A servo measures its output angle with a potentiometer whose shaft enters the output gear from below. This part links the two.

- Gear side: a blind brass socket, Ø5.00 mm and 2.5 mm deep, with a flat 2.00 mm from the axis whose ends are rounded at 1.1 mm. The part must stay in it for good.
- Potentiometer side: a Ø3 mm brass D shaft, its flat 1.00 mm from the axis and on the same side as the socket's. It reaches 2.2 mm into the socket.
- No lost motion between the two over 95 degrees each way.
- The shaft is entered blind when the gear is lowered, and must go in one way only.
- Greasy surroundings; 100,000 a year.

Play here would show directly as a steering error, yet a plain hole tight enough to have none would be hard to mould and to assemble. So only two small ribs do the gripping. They stand 1.4 mm apart and press 0.04 mm into the shaft's flat, while the wall between and beside them stays 0.1 mm clear of it. Acetal gives a little at the ribs and springs back.

The socket squeezes the outside by 0.04 mm and closes the bore by about as much. Moulded at Ø3.00 mm, the bore would end at 2.96 mm, and its round wall would grip the Ø3 mm shaft too. So the round is moulded at Ø3.08 mm; once pressed in, it measures about 3.04 mm and has 0.02 mm of room on each side of the shaft. The wall at the flat also moves in by about 0.02 mm, but the ribs push the shaft back across that room, so they still press 0.04 mm.

The outside follows the socket, 0.04 mm over its size, so it is pressed in and can't turn; the upper edge has a 0.2 mm chamfer to start it. The bore is a D, which allows one position only. At its mouth a cone 0.6 mm deep opens to 3.4 mm and finds the shaft.

The piece is as long as the socket is deep and has walls of about 1 mm, an easy moulding. The gate sits on the lower end, beside the mouth, where a stub of up to 0.2 mm touches nothing; on the outside it would stand in the press fit.

The part in FreeCAD (millimetres):

```python
"""Potentiometer driver. Its mouth is at z = 0."""

import math

import FreeCAD as App
import Part
from FreeCAD import Vector

lead_in = 0.2
nylon_press = 0.04  # interference of fits in mouldings
socket_d = 5
socket_flat = 2
socket_r = 1.1
socket_depth = 2.5
driver_rib_r, driver_rib_y, driver_relief = 0.3, 0.7, 0.1
driver_slip = 0.04  # the round's clearance on the shaft's diameter, once the socket has closed the bore by nylon_press
pot_shaft_d = 3
pot_flat = 1


def socket_outline(over=0):
    """The output gear's socket, with its flat on the +x side, grown all round by over."""
    r = socket_d / 2 + over
    flat = socket_flat + over
    corner_r = socket_r + over
    # centre of the upper corner's arc, tangent to the round and the flat
    x = flat - corner_r
    y = math.sqrt((r - corner_r) ** 2 - x ** 2)
    angle = math.atan2(y, x)
    round_x, round_y = r * math.cos(angle), r * math.sin(angle)
    mid_x = x + corner_r * math.cos(angle / 2)
    mid_y = y + corner_r * math.sin(angle / 2)
    edges = [
        Part.LineSegment(Vector(flat, -y, 0), Vector(flat, y, 0)).toShape(),
        Part.Arc(Vector(flat, y, 0), Vector(mid_x, mid_y, 0), Vector(round_x, round_y, 0)).toShape(),
        Part.Arc(Vector(round_x, round_y, 0), Vector(-r, 0, 0), Vector(round_x, -round_y, 0)).toShape(),
        Part.Arc(Vector(round_x, -round_y, 0), Vector(mid_x, -mid_y, 0), Vector(flat, -y, 0)).toShape(),
    ]
    return Part.Face(Part.Wire(edges))


driver = socket_outline(nylon_press / 2).extrude(Vector(0, 0, socket_depth))
top_edges = [e for e in driver.Edges if e.CenterOfMass.z > socket_depth - 0.01]
driver = driver.makeChamfer(lead_in, top_edges)

bore = Part.makeCylinder((pot_shaft_d + nylon_press + driver_slip) / 2, socket_depth)
bore = bore.cut(Part.makeBox(
    pot_shaft_d, 2 * pot_shaft_d, socket_depth + 2,
    Vector(pot_flat + driver_relief, -pot_shaft_d, -1)))
for side in (1, -1):
    rib_centre = Vector(pot_flat - nylon_press + driver_rib_r, side * driver_rib_y, -1)
    bore = bore.cut(Part.makeCylinder(driver_rib_r, socket_depth + 2, rib_centre))
driver = driver.cut(bore)

# 45 degree mouth, whose point lies inside the bore
mouth_r = pot_shaft_d / 2 + lead_in
driver = driver.cut(Part.makeCone(mouth_r, 0, mouth_r))

result = driver
Part.show(result)
```
